A breaker's test button needs a return spring and a switch contact, and there is room for one part to do both.

Coordinates: v along the breaker, h forward from the rail, z across from its middle. The button's foot, 1.6 mm across, stands at v -19.2, z 9, and rests at h 53.95. It travels 1.6 mm toward the rail. The fixed contact is a 0.6 mm wire along v at z 12.8, its top at h 52.15; it must be touched before the button stops.

You are held at the far end, in a slotted post at v 19.5, h 46.5 to 51.5. Housing ribs steady you from below at v 5 to 8, up to h 53.75, and from above at v 14.5 to 17.5, down to h 53.95. A thin lead is soldered to you near h 44. The case's inner wall is at z 16.4. Its seams open at both ends of the nose, and live metal there must stay 4 mm from the outside, z 17.7.

The current is 70 mA at 230 V, for moments only. Quantity: 30,000 a year.

One strip of phosphor bronze, 0.5 mm thick, springs, conducts and takes solder. It is trimmed and bent on a multi-slide.

The long leg lies at h 53.7 and runs 40 mm from the post to the button. At the post it turns down to h 44, which gives the slot something to hold and the lead a tag.

The lower rib lifts the leaf 0.3 mm against the upper one, so it slopes up toward the button and pivots on the lower rib's rear edge, at v 8. From there to the button it is free over 27.2 mm. The upper rib holds it down 6.5 mm behind, so those 6.5 mm bend too. At 4.3 mm wide its stiffness is 3 × 110,000 × 0.0448/(27.2² × 33.7) = 0.59 N/mm, light enough for a finger. Without the button it would rise there by 0.3 × 33.7/6.5 = 1.56 mm, so it also holds the button out at rest, with 1.56 × 0.59 = 0.9 N.

A small tab reaches sideways under the button's foot, while the leaf itself lies over the wire. The gap is 1.3 mm, so the contact closes 0.3 mm before the button's stop.

Both ends narrow to 2 mm and finish at z 13.5, which leaves 4.2 mm to the outside at the seams. The full width is kept where the bending is greatest.

CAD program (build123d, mm):

```python
"""Test leaf. The test button's spring and contact: 0.9 N at rest, 7 N at the stop. It is fed through the lead on its tag. Its narrow ends stay 4 from the mouths of the nose's seams."""

from math import atan2, cos, degrees, radians, sin, tan
from build123d import *

BUTTON_Z = (3.2, 14.7)
LEAF_T = 0.5
LEAF_H = 53.7
LEAF_Z = (11.5, 15.8)
LEAF_V = (-20.6, 19.5)
LEAF_TAG_H = 44
LEAF_END_Z, LEAF_WIDE_V, LEAF_TAPER = (LEAF_Z[0], 13.5), (-12, 17.5), 4  # both its ends are narrow
BUTTON_FOOT = 1.6
TEST_CONTACT_V = (-20.6, -17.6)
ACROSS_H = Plane.ZX  # sketch in Z and X, extruded along Y


def polar(radius, angle, about=(0, 0)):
    return about[0] + radius * cos(radians(angle)), about[1] + radius * sin(radians(angle))


def bearing(start, end):
    return degrees(atan2(end[1] - start[1], end[0] - start[0]))


def about(middle, width):
    return middle - width / 2, middle + width / 2


def mid(span):
    return (span[0] + span[1]) / 2


def bent_line(corners, close=False):
    """Lines through (point, radius) corners, each corner rounded by its own radius."""
    points, stops = [Vector(p) for p, _ in corners], []
    for k, (point, (_, radius)) in enumerate(zip(points, corners)):
        if radius:
            back, on = (points[k - 1] - point).normalized(), (points[(k + 1) % len(points)] - point).normalized()
            half = radians(back.get_angle(on)) / 2
            crown = point + (back + on).normalized() * (radius / sin(half) - radius)
            stops.append([point + back * (radius / tan(half)), crown, point + on * (radius / tan(half))])
        else:
            stops.append([point])
    with BuildLine() as line:
        for stop, following in zip(stops, stops[1:] + stops[:close]):
            if len(stop) == 3:
                ThreePointArc(*stop)
            if (following[0] - stop[-1]).length > 1e-6:
                Line(stop[-1], following[0])
    return line.wire()


def outline(*corners):
    """A polygon; a third number rounds that corner."""
    edge = bent_line([(c[:2], c[2] if len(c) > 2 else 0) for c in corners], close=True)
    with BuildSketch() as sketch:
        make_face(edge.edges())
    return sketch.sketch


def rect(x0, x1, y0, y1, radius=0):
    return outline((x0, y0, radius), (x1, y0, radius), (x1, y1, radius), (x0, y1, radius))


def strip(path, thickness, radius):
    """The section of a strip that is bent along a centre line, with one inside radius."""
    sides = []
    for side in (1, -1):
        corners = []
        for k, point in enumerate(path):
            before = bearing(path[k - 1], point) if k else bearing(point, path[1])
            after = bearing(point, path[k + 1]) if k < len(path) - 1 else before
            turn = (after - before + 180) % 360 - 180
            corner = polar(side * thickness / 2 / cos(radians(turn / 2)), before + turn / 2 + 90, point)
            corners.append((*corner, (radius if turn * side > 0 else radius + thickness) if turn else 0))
        sides.append(corners)
    return outline(*sides[0], *reversed(sides[1]))


def pad(sketches, start, end, draft=0, plane=Plane.XY, mode=Mode.ADD):
    """Extrudes sketches from one level of a plane to another; with draft they narrow on the way."""
    level = plane.offset(start)
    way = level.z_dir * (1 if end > start else -1)
    faces = [level * face for sketch in (sketches if isinstance(sketches, list) else [sketches]) for face in sketch.faces()]
    faces = [face if face.normal_at().dot(way) > 0 else -face for face in faces]
    if draft:
        add([tapered(face, way * abs(end - start), draft) for face in faces], mode=mode)
    else:
        extrude(faces, amount=abs(end - start), dir=way, mode=mode)


def tapered(face, way, angle):
    with BuildPart() as prism:
        extrude(face, amount=way.length, dir=way.normalized())
        walls = [f for f in prism.faces() if abs(f.normal_at().dot(way.normalized())) < 0.5]
        draft(walls, Plane(face.center(), z_dir=way), angle)
    return prism.solid()


(start, end), narrow, wide = LEAF_WIDE_V, LEAF_END_Z[1], LEAF_Z[1]
with BuildPart() as piece:
    pad(strip([(LEAF_V[1], LEAF_TAG_H), (LEAF_V[1], LEAF_H), (LEAF_V[0], LEAF_H)], LEAF_T, 2 * LEAF_T), *LEAF_END_Z)
    pad(outline((narrow, start - LEAF_TAPER), (wide, start), (wide, end), (narrow, end)), *about(LEAF_H, LEAF_T), plane=ACROSS_H)
    pad(rect(*TEST_CONTACT_V, *about(LEAF_H, LEAF_T)), mid(BUTTON_Z) - BUTTON_FOOT / 2 - 0.3, LEAF_Z[0])

result = piece.part
```
